- Front cover of one breaker compartment in an outdoor, rainproof wall cabinet. The utility seals it. The tenant works the breaker through it.
- Datum: middle of the top face of a fixed hasp, 40 mm wide, which carries the cover's foot. Y is up.
- Top: goes 5 mm behind a fixed rail whose lower edge is at y = 335.
- Sides: neighbouring covers begin at x = ±108. Between covers run gutters, 25 mm wide inside, with floors 18 mm behind the cover's face. At the left end of the row there is no neighbour: the cover's side laps over the case's wall, whose outer face is at x = -97 and steps out to -102 from 17 mm behind the cover's face.
- Breaker: needs a 52 x 56 mm opening centred at y = 260, closed against a 60 N finger push until a breaker is fitted, then opened with pliers. Live contacts stand 40 mm behind the cover's face.
- A latch turns on a 4 mm rivet at x = 31, y = 7.5. A flap, up to 106 mm wide, covers the opening from y = 306 down to 117 and shuts on the cover's face. Its hinge leaf, 90 mm wide, needs flat face from y = 295 to 318.
- At most 4 kg with its fittings.
- 8,000 a year.

Rain, prying and a breaker that may not be there yet set the shape. It is 1.5 mm galvanised sheet, about 0.9 kg (0.222 x 0.342 m x 1.5 mm x 7.85). At 8,000 a year a die for piercing, embossing and blanking pays; a brake then folds the sides.

- **Outline:** 204 mm wide, leaving 6 mm between covers. The top edge at y = 340 gives the 5 mm tuck.
- **Side flanges:** 12 mm deep. They stiffen the long edges and lead water into the gutters, ending 6 mm above the gutter floor. At the left end of the row the flange clears the case's wall by 3.5 mm and sheds the water outside.
- **Foot:** a notch 41 mm wide and 2 mm deep sits over the hasp, so the cover cannot shift sideways.
- **Curb:** the metal round the opening is raised 2 mm. Its top edge is level and its sides slope at 45 degrees, so it turns aside only part of the water that gets behind the flap; the rest can run over it to the slit. The flap has to keep the rain off, to be shown in a rain test.
- **Twist-out:** a 1.6 mm slit frees a plate except for two 5 mm ties, at top and bottom. A 60 N push at its side edge puts 60 x 24.4 / 2 = 730 N·mm into each tie, to be tested. In a section of 5 x 1.5 mm that is 730 / (0.27 x 5 x 1.5²) = 240 MPa of shear, past the 150 to 200 MPa at which such sheet yields, so the ties may give under the finger. Test them before the die is made; if they give, widen them to 8 mm, which lowers the shear to 730 / (0.29 x 8 x 1.5²) = 140 MPa. Pliers twist it out.

The model, in FreeCAD:

```python
"""Lower cover."""

import FreeCAD as App
import Part
from FreeCAD import Vector

SHEET = 1.5
BEND = 2
PLAIN_W = 204
COVER_FLANGE = 12
TUCK = 5
SKIRT_Y = 335
LOWER_TOP_Y = SKIRT_Y + TUCK
WINDOW, WINDOW_Y, CURB, CURB_R, CURB_RISE = (52, 56), 260, (58, 62), 3, 2  # for a two-pole breaker; the curb is the raised rim round it
TWIST_SLIT, TWIST_TIE = 1.6, 5  # the ties are meant to bear a finger's 60 N at the edge, and to yield to pliers
HASP_W = 40
HASP_T = 2
LOWER_PIVOT = (31, 7.5)
RIVET_HOLE = 4.2


def bent_block(width, z, r):
    """A block the length of the cover, up to z, with its two long top edges rounded."""
    block = Part.makeBox(width, top + HASP_T, z + COVER_FLANGE, Vector(-width / 2, -HASP_T, -COVER_FLANGE))
    edges = [e for e in block.Edges if abs(e.CenterOfMass.z - z) < 0.01 and abs(e.CenterOfMass.x) > 1]
    return block.makeFillet(r, edges)


def window_block(size, start, end, r=0):
    """An upright block about the window's centre, with corners of radius r."""
    x, y = size
    block = Part.makeBox(x, y, end - start, Vector(-x / 2, WINDOW_Y - y / 2, start))
    if not r:
        return block
    middle = (start + end) / 2
    return block.makeFillet(r, [e for e in block.Edges if abs(e.CenterOfMass.z - middle) < 0.01])


width = PLAIN_W
top = LOWER_TOP_Y

cover = bent_block(width, 0, BEND + SHEET).cut(bent_block(width - 2 * SHEET, -SHEET, BEND))

# the notch stands on the hasp
notch = Part.makeBox(HASP_W + 1, 10, 2 * COVER_FLANGE, Vector(-(HASP_W + 1) / 2, -10, -COVER_FLANGE))
rivet_hole = Part.makeCylinder(RIVET_HOLE / 2, 2 * COVER_FLANGE, Vector(*LOWER_PIVOT, -COVER_FLANGE))
cover = cover.cut(notch).cut(rivet_hole)

# the curb is pressed up out of the sheet, with 45 degree sides
curb = window_block([size + 2 * CURB_RISE for size in CURB], -SHEET, CURB_RISE, CURB_R + CURB_RISE)
curb = curb.makeChamfer(CURB_RISE, [e for e in curb.Edges if e.CenterOfMass.z > CURB_RISE - 0.01])
cover = cover.fuse(curb).removeSplitter()
cover = cover.cut(curb.translated(Vector(0, 0, -SHEET)))

# a twist-out on two ties guards the live contacts behind it until a breaker is fitted
slit = window_block(WINDOW, -COVER_FLANGE, COVER_FLANGE, 1 + TWIST_SLIT)
slit = slit.cut(window_block([side - 2 * TWIST_SLIT for side in WINDOW], -COVER_FLANGE, COVER_FLANGE, 1))
slit = slit.cut(window_block((TWIST_TIE, WINDOW[1]), -COVER_FLANGE, COVER_FLANGE))
cover = cover.cut(slit)

result = cover.removeSplitter()
Part.show(result)
```
